- The dark roof of a toy dinosaur's open mouth. It hides the inside of the head.
- Datum: on the plane of the upper lip, midway across the mouth and 1.8 mm ahead of its corners; x forward in that plane.
- It lies on the ledge of the upper tooth ring, 1.3 mm to the mouth side of the plane. The ledge reaches at least 4.5 mm in from the ring's wall. That wall stands 47 mm either side of centre at x = 3, 35.5 at x = 29 and 26.5 at x = 48.5, and closes at about x = 68.
- At the back it meets a flat throat wall, which crosses the plane at x = -10.9 and leans forward 34.5 degrees from square as it rises.
- On that wall, 0.8 mm below the plane, sit a mist outlet 18.5 mm across and 4 mm proud, and two lamp rims of 7.4 mm at 16 mm either side. All must stay open to the mouth.
- A strip of small teeth plugs in with three 2.2 mm pegs, at (21, ±22) and (48.5, 0).
- Only light finger pushes. 100,000 a year.

A flat plate would cut straight across the mist outlet, whose centre is almost on the lip plane. So the palate is a plate with a vault at the back.

- **Vault:** it is about 50 mm wide at the throat and rises about 13 mm, with a 1.6 mm wall. Outlet and lamps, which span 39 mm, shine and blow out under it.
- **Plate:** 2.2 mm thick. Its edge stays 1.2 mm inside the tooth ring's wall, which allows for moulding spread and still leaves more than 3 mm resting on the ledge for glue.
- **Back edge:** cut parallel to the leaning throat wall, with a 0.1 mm gap, so no light slot shows.
- **Tooth strip:** three 2.3 mm holes take its 2.2 mm pegs.

Black ABS is moulded and glued easily, and needs no paint. The mould parts through the plate and a plain core forms the vault, so there are no slides.

The model, in FreeCAD:

```python
"""Palate. Its origin is the datum, with z into the mouth, so the vault rises toward -z."""

import math
import FreeCAD as App
import Part
from FreeCAD import Vector

WALL, THIN = 2.0, 1.6  # skin shells; limb shells, liners and cases

LIP_Y = 49
LIP_ANGLE = 34.5
LIP_SHEAR = math.tan(math.radians(LIP_ANGLE))
UPPER_TEETH = [(2.5, 49.3, 0, 2, 47.5, 7.5, 3), (8, 47.3, 0, 7, 45, 8.5, 3.5), (13.5, 44.5, 0, 12, 42, 9, 4), (18, 41.7, 0, 16.5, 39, 9.5, 4), (24, 38, 0, 22, 35.3, 10, 5),
               (31, 33.5, 0, 29.5, 30.7, 11.5, 6), (40, 28.8, 0, 38.5, 26.5, 14, 7), (51, 24, 0, 48.5, 21, 16, 6.5), (57.3, 9, 0, 55.5, 7.5, 16.5, 5)]
PALATE_DROP = 3.2
CREST = 1.0
PALATE_Z = (PALATE_DROP - THIN) * math.cos(math.radians(LIP_ANGLE))
UPPER_ROW = [(13, 28), (21, 25.5), (29, 22.5), (37, 19.5), (45, 15.5), (50.5, 8.5), (52, 0)]
THROAT_X = -9
OUTLET_Y = 42
PALATE_ARCH = [(-13, -25, -13, 25, 15, 2.3, 0), (0, -23, 0, 23, 14, 2.3, 0), (14, -18, 14, 18, 10, 2.2, 0), (27, -9, 27, 9, 5, 2, 0)]
X, Y, Z = Vector(1, 0, 0), Vector(0, 1, 0), Vector(0, 0, 1)
LIP = App.Placement(Vector(0, LIP_Y, 0), App.Rotation(Z, LIP_ANGLE) * App.Rotation(X, 90))  # z into the mouth
GULLET = App.Placement(Vector(THROAT_X, OUTLET_Y, 0), App.Rotation(Y, 90))  # z forward


def flowing(rows, steps):
    """Rows at even steps along the smooth curve that the given ones guide."""
    rows = [[2 * a - b for a, b in zip(rows[0], rows[1])], *rows, [2 * a - b for a, b in zip(rows[-1], rows[-2])]]
    out = []
    for i in range((len(rows) - 3) * steps + 1):
        k = min(i // steps, len(rows) - 4)
        t = i / steps - k
        shares = ((1 - t) ** 3, 3 * t**3 - 6 * t**2 + 4, -3 * t**3 + 3 * t**2 + 3 * t + 1, t**3)
        out.append([sum(s * v for s, v in zip(shares, column)) / 6 for column in zip(*rows[k:k + 4])])
    return out


def normals(net):
    def at(i, j):
        along = net[min(i + 1, len(net) - 1)][j] - net[max(i - 1, 0)][j]
        return along.cross(net[i][min(j + 1, len(net[i]) - 1)] - net[i][max(j - 1, 0)]).normalize()

    way = math.copysign(1, at(len(net) // 2, len(net[0]) // 2).z)
    return [[at(i, j) * way for j in range(len(net[i]))] for i in range(len(net))]


def through(points):
    curve = Part.BSplineCurve()
    curve.interpolate(Points=points, Parameters=[float(i) for i in range(len(points))])
    return curve.toShape()


class Skin:
    """One side of a sculpted shell, standing on its seam at z = 0."""

    def __init__(self, rows, steps=4, across=24):
        def tip(row):
            x, y = (row[0] + row[2]) / 2, (row[1] + row[3]) / 2
            return [*(c + (v - c) * 0.15 for v, c in zip(row[:4], (x, y, x, y))), row[4] * 0.15, 2, 0]

        net = []
        for x0, y0, x1, y1, height, full, skew in flowing([*rows, tip(rows[-1])], steps):
            net.append([])
            for k in range(across + 1):
                cos, sin = math.cos(k * math.pi / across), math.sin(k * math.pi / across) * (k < across)
                reach = (abs(cos) ** full + sin**full) ** (-1 / full)
                share = (1 - reach * cos) / 2 + skew * (1 - (reach * cos) ** 2) / 2
                net[-1].append(Vector(x0 + (x1 - x0) * share, y0 + (y1 - y0) * share, height * reach * sin))

        def shaped(p, n):
            lean = 0.03 * p.z * (1 - n.z)
            return Vector(p.x - n.x * lean, p.y - n.y * lean, p.z)

        self.net = [[shaped(p, n) for p, n in zip(*pair)] for pair in zip(net, normals(net))]
        self.normals = normals(self.net)

    def sections(self, depth):
        rows = [[p - n * depth for p, n in zip(*pair)] for pair in zip(self.net, self.normals)]
        for row in rows:
            for edge, first, second in ((0, 1, 2), (-1, -2, -3)):
                row[edge], row[first] = Vector(row[edge].x, row[edge].y, 0), Vector(row[first].x, row[first].y, max(row[first].z, 0.45 * row[second].z))
        for row in (rows[0], rows[-1]):
            across = (row[-1] - row[0]).normalize().cross(Z)
            row[:] = [p - across * across.dot(p - row[0]) for p in row]
        return rows

    def solid(self, depth=0):
        """All that lies deeper than depth under the skin."""
        wires = [Part.Wire([through(row), Part.makeLine(row[-1], row[0])]) for row in self.sections(depth)]
        return Part.makeLoft(wires, True, False, False, 8)


class Station:
    """One upright section of a row of teeth. Levels count from the rim toward the tips, and shear tilts the whole row with the lip."""

    def __init__(self, root, tip, way, shear):
        self.root, self.tip, self.way, self.shear = root, tip, way, shear
        self.lean = max((root - tip).dot(way) - CREST, 0.5)

    def at(self, out, level):
        p = self.tip + self.way * out
        return Vector(p.x, p.y, level - self.shear * p.x)

    def out(self, level):
        t = (level - self.root.z) / (self.tip.z - self.root.z)
        return CREST + self.lean * (1 - 0.35 * t - 0.65 * t * t)

    def inner(self, level, by=0):
        return self.at(self.out(level) - WALL - by, level)


def tooth_stations(teeth, steps=6, shear=0):
    """From behind one corner of the mouth to behind the other, starting at negative y."""
    def beyond(a, b):
        return [a[0] - 8, a[1] + 0.2 * (a[1] - b[1]), a[2], a[3] - 8, a[4] + 0.2 * (a[4] - b[4]), a[5]]

    both = [(x, -y, z, u, -v, w) for x, y, z, u, v, w, _ in teeth] + [row[:6] for row in teeth[::-1]]
    both = [beyond(both[0], both[1]), *both, beyond(both[-1], both[-2])]
    roots, tips = (through([Vector(*row[k:k + 3]) for row in both]) for k in (0, 3))
    out = []
    for i in range((len(both) - 1) * steps + 1):
        t = i / steps
        along = roots.derivative1At(t) + tips.derivative1At(t)
        out.append(Station(roots.valueAt(t), tips.valueAt(t), Vector(along.y, -along.x, 0).normalize(), shear))
    return out


def palate_arch(depth):
    arch = Skin(PALATE_ARCH, across=16).solid(depth)
    return arch.mirror(Vector(0, 0, 0), Z).translated(Vector(0, 0, PALATE_Z))


def row_pegs(row):
    return [(row[1][0], side * (row[1][1] - 3.5)) for side in (-1, 1)] + [(row[-1][0] - 3.5, 0)]


to_lip = LIP.inverse() * App.Placement(Vector(0, LIP_Y, 0), App.Rotation(X, 90))
edge = [to_lip.multVec(station.inner(PALATE_DROP - THIN, 1.2)) for station in tooth_stations(UPPER_TEETH, 2, LIP_SHEAR)[2:-2]]
outline = [(-14, edge[0].y), *((p.x, p.y) for p in edge), (-14, edge[-1].y)]
corners = [Vector(x, y, PALATE_Z) for x, y in outline]
plate = Part.Face(Part.makePolygon(corners + corners[:1])).extrude(Vector(0, 0, -2.2))  # its back stands a little into the head, as a spigot

part = plate.fuse(palate_arch(0)).removeSplitter()
part = part.cut(palate_arch(THIN))
for x, y in row_pegs(UPPER_ROW):
    part = part.cut(Part.makeCylinder(2.3 / 2, 5, Vector(x, y, -2)))

# only what lies in front of the gullet stays
front = Part.makeBox(200, 200, 100, Vector(-100, -100, 0.1))
front = front.transformed((LIP.inverse() * GULLET).toMatrix())

result = part.common(front).removeSplitter()
Part.show(result)
```
